Cables run through the middle of the drive that rolls a robot's forearm, and must not touch its hollow input shaft, which has a 36 mm bore and turns at up to 3,460 rpm. This part shields them and turns with the forearm, at 69 rpm at most. From the drive's output face, the forearm's hub has a recess 62 mm across and 4 mm deep, then a 56 mm bore. The input shaft, 44 mm across, ends 1 mm in front of that face, inside the recess. Behind the face, a lip seal for a 30 mm shaft lies at 89 to 96 mm and keeps grease from the cables. A plastic liner with a shank of 26.1 mm, 15 mm long, is pressed into each end. The cable bundle is 13 mm thick. 400 a year.

The part hangs from one end, so its seat must hold it straight. A collar of 56.08 mm, 13 mm long, is pressed into the hub's 56 mm bore. A 60 mm flange, 2 mm thick, stops it at the bottom of the recess. It may not be thicker, for it leaves 4 - 2 - 1 = 1 mm to the end of the fast shaft.

From there the tube runs back to 103 mm, 7 mm past the seal. Its outside is 29.96 mm, which suits the seal and leaves 3 mm all round to the fast shaft. The 26 mm bore takes the liners and leaves a wall of 2 mm.

I turn it from solid C45 round bar, 65 mm thick, drill the bore through at 25.75 mm and ream it to 26 mm. As drilled it could come out 0.2 mm too wide, and the liners are pressed in by only 26.1 - 26 = 0.1 mm. At 120 / 25.75 = 4.7 diameters deep, that is ordinary drilling. Hollow bar won't do: at 63 mm, the size that the flange needs, its usual bores start at 32 mm, which is wider than the tube's outside. The seal's track needs no grinding, because it slides at only π x 0.03 x 69 / 60 = 0.11 m/s. The front end of the tube has the same 26 mm bore through the thick collar, so one kind of liner fits both mouths.

The model, in FreeCAD:

```python
"""Roll tube."""

import FreeCAD as App
import Part
from FreeCAD import Vector

LEAD = 0.5  # lead-in of seats and spigots
ROLL_SEAT = 56
ROLL_TUBE = [(26, -103, 0.4), (29.96, -103, 0.6), (29.96, 2), (60, 2), (60, 4), (ROLL_SEAT + 0.08, 4), (ROLL_SEAT + 0.08, 17, LEAD), (26, 17, 0.4)]


def contour(profile):
    """The corners (radius, height) of a turned outline, with its chamfers."""
    points, out = [Vector(p[0] / 2, 0, p[1]) for p in profile], []
    for k, (p, row) in enumerate(zip(points, profile)):
        sides = points[k - 1], points[(k + 1) % len(points)]
        out += [p + (q - p).normalize() * row[2] for q in sides] if len(row) > 2 else [p]
    return out


def turned(profile):
    points = contour(profile)
    half = Part.Face(Part.makePolygon(points + points[:1]))
    return half.revolve(Vector(0, 0, 0), Vector(0, 0, 1), 360)


def make_roll_tube():
    return turned(ROLL_TUBE)


result = make_roll_tube()
Part.show(result)
```
